- Closes the sensor opening in the back of a small drone when no sensor is fitted. 60,000 a year.
- Datum: centre of the opening, y to the rear, z = 0 on the seat ledge.
- The recess is 28.7 x 35.3 mm at the seat, with corners of about 3 mm. Inside the ledge the hole is 26.8 x 33.4 mm.
- The outside continues the drone's crowned back: on the centreline 2.0 mm above the seat in front and 3.0 mm behind, falling about 0.8 mm toward the long edges.
- At y = 2.9 on each long side a wall of the shell, 3.9 mm wide, hangs down with its inner face at x = ±13.4. It ends at z = -8.35.
- The ledge is cut away at both long sides from y = -4.9 to 0.9, so that a fingernail can enter.
- A circuit board lies at z = -13.4.
- It stays shut in flight and lifts out with 3 to 4 N, without tools.

The hatch must hold itself and still yield to a fingernail, so it snaps in. ABS suits this: it bends enough for a short leg. Injection moulding gives the crowned skin and the legs in one shot.

The plate is 28.4 x 35 mm, which leaves about 0.15 mm a side at the seat. Its roof is 1.1 mm thick, inside a 1.3 mm rim that rests on the ledge.

Two legs, 3.6 mm wide and about 1.1 mm thick, run down inside the shell's walls and hook under them by some 0.6 mm. The backs of the barbs slope, so a straight pull cams the legs inward. A square barb would lock. The 3 to 4 N is an estimate to be tested.

A notch in each long edge, 10 mm long and 1 mm deep, lets the nail in. It also lies above the barb, so the mould forms the barb's back through it and needs no slide. The legs end 10.8 mm below the seat, clear of the board.

CAD program (FreeCAD, mm):

```python
"""Hatch. It clips in, and a nail in either slot lifts it out with 3 to 4 N.
Drawn in the drone's frame: the brief's datum, the centre of the opening on the seat ledge, is at (0, -21.7, 73.4) here; the axes point the same way."""

import FreeCAD as App
import Part
from FreeCAD import Vector
import math

WALL, THIN = 1.1, 1.0
DRAFT, FINE_DRAFT = 1.0, 0.6
SEAM_Z = 61.5
SPINE = [(-90, 72.6, 17.3, 68.4), (-62, 74.7, 18.4, 68.8), (-35, 75.5, 19.0, 68.9), (-8, 76.4, 19.5, 69.0), (19, 76.3, 19.3, 69.0), (46, 74.7, 18.9, 69.0), (73, 71.6, 18.5, 69.0)]
CROWN = 1.5
SPINE_FACET = (1.6, 4.4)
HATCH_Y, HATCH_W, HATCH_L, HATCH_R, HATCH_SEAT_Z = -21.7, 28.4, 35.0, 3.0, 73.4
HATCH_SLOT = (1.0, 10.0)
HATCH_LEG_W, HATCH_CATCH_Z, HATCH_BARB, HATCH_BARB_BACK = 3.6, 65.0, 0.7, 50  # the barb's back leans so far from the way out
BUTTON_TOP = 77.5


def tan(angle):
    return math.tan(math.radians(angle))


def prism(points, along):
    """The flat outline through the points, extruded."""
    return Part.Face(Part.makePolygon([*points, points[0]])).extrude(along)


def plate(w, l, at, z, r=0):
    """A rectangular outline at height z, with its corners rounded to r."""
    x, y = w / 2 - r, l / 2 - r
    corners = [Vector(at[0] + a, at[1] + b, z) for a, b in [(x, y), (-x, y), (-x, -y), (x, -y)]]
    if not r:
        return Part.makePolygon([*corners, corners[0]])
    arcs = [Part.makeCircle(r, c, Vector(0, 0, 1), 90 * i, 90 * i + 90) for i, c in enumerate(corners)]
    edges = []
    for arc, following in zip(arcs, arcs[1:] + arcs[:1]):
        edges += [arc, Part.makeLine(arc.valueAt(arc.LastParameter), following.valueAt(following.FirstParameter))]
    return Part.Wire(edges)


def mirrored(points):
    """A closed outline from its half on the +x side."""
    return [*points, *((-x, y) for x, y in reversed(points))]


def both(shape):
    """The shape and its twin on the other side."""
    return [shape, shape.mirror(Vector(0, 0, 0), Vector(1, 0, 0))]


def pad(w, l, at, start, end, draft, r=0):
    """The outline extruded from one height to another, narrowing by its draft."""
    inset = abs(end - start) * tan(draft)
    far = plate(w - 2 * inset, l - 2 * inset, at, end, r - inset if r else 0)
    return Part.makeLoft([plate(w, l, at, start, r), far], True, True)


def spine(wall=0.0):
    """The crowned back, from nose to tail."""
    sections = []
    for y, top, x, _ in SPINE:
        edge, knee = (x - 0.7 * wall, top - CROWN - 0.9 * wall), (x + SPINE_FACET[0] - wall, top - CROWN - SPINE_FACET[1])
        side = [Vector(a, y, z) for a, z in mirrored([edge, knee, (knee[0] + 1.3, SEAM_Z - 6)])]
        crown = Part.Arc(side[-1], Vector(0, y, top - wall), side[0]).toShape()
        sections.append(Part.Wire([crown, *(Part.makeLine(a, b) for a, b in zip(side, side[1:]))]))
    return Part.makeLoft(sections, True, False, False, 8)


def hatch_pad(more, start):
    return pad(HATCH_W + 2 * more, HATCH_L + 2 * more, (0, HATCH_Y), start, BUTTON_TOP + 2, DRAFT, HATCH_R + more)


HATCH_LEG_Y = HATCH_Y + (HATCH_SLOT[1] - HATCH_LEG_W) / 2 - 0.3


def nail_gaps(x0, x1, start, end):
    """Under each slot, ahead of the hatch's leg: a nail gets under the skin here."""
    y0, y1 = HATCH_Y - HATCH_SLOT[1] / 2 + 0.1, HATCH_LEG_Y - HATCH_LEG_W / 2 - 0.2
    return both(Part.makeBox(x1 - x0, y1 - y0, end - start, Vector(x0, y0, start)))


def hatch_slots():
    """The two slots; each ends on the sloping back of a barb."""
    x, z = HATCH_W / 2 - HATCH_SLOT[0] + 0.15, HATCH_CATCH_Z + 0.1
    slot = pad(2 * HATCH_SLOT[0], HATCH_SLOT[1], (HATCH_W / 2, HATCH_Y), BUTTON_TOP + 2, HATCH_CATCH_Z - HATCH_BARB / tan(HATCH_BARB_BACK), FINE_DRAFT)
    below = [(x - 1, z + 1 / tan(HATCH_BARB_BACK)), (x + 2.5, z - 2.5 / tan(HATCH_BARB_BACK)), (x + 2.5, z - 5), (x - 1, z - 5)]
    barb = prism([Vector(a, HATCH_Y - HATCH_SLOT[1], b) for a, b in below], Vector(0, 2 * HATCH_SLOT[1], 0))
    return both(slot.cut(barb))


def hatch_hollow():
    room = hatch_pad(-1.3, HATCH_SEAT_Z - 1)
    return spine(WALL).common(room.multiFuse(nail_gaps(HATCH_W / 2 - 3, HATCH_W / 2 - 0.5, HATCH_SEAT_Z - 1, BUTTON_TOP + 2)))


x, tip = HATCH_W / 2 - HATCH_SLOT[0] + 0.1, HATCH_CATCH_Z - HATCH_BARB / tan(HATCH_BARB_BACK) - 0.2
foot, root = tip - 1.6, HATCH_SEAT_Z + 1.3
hatch = spine().common(hatch_pad(0, HATCH_SEAT_Z))
hatch = hatch.cut(hatch_hollow())

# two snap legs, each with its barb under the rear end of a slot
leg = [(x - THIN - 0.2, root), (x - THIN + 0.05, foot), (x - 0.2, foot), (x + HATCH_BARB, tip), (x + HATCH_BARB, root)]
leg = prism([Vector(a, HATCH_LEG_Y - 5, z) for a, z in leg], Vector(0, 10, 0))
low, high = foot - 1, root + 1
narrow, wide = (HATCH_LEG_W / 2 + (z - root) * tan(DRAFT) for z in (low, high))
ends = [(-narrow, low), (narrow, low), (wide, high), (-wide, high)]
ends = prism([Vector(0, HATCH_LEG_Y + y, z) for y, z in ends], Vector(HATCH_W, 0, 0))
hatch = hatch.multiFuse(both(leg.common(ends))).removeSplitter()

for slot in hatch_slots():
    hatch = hatch.cut(slot)

result = hatch.removeSplitter()
Part.show(result)
```
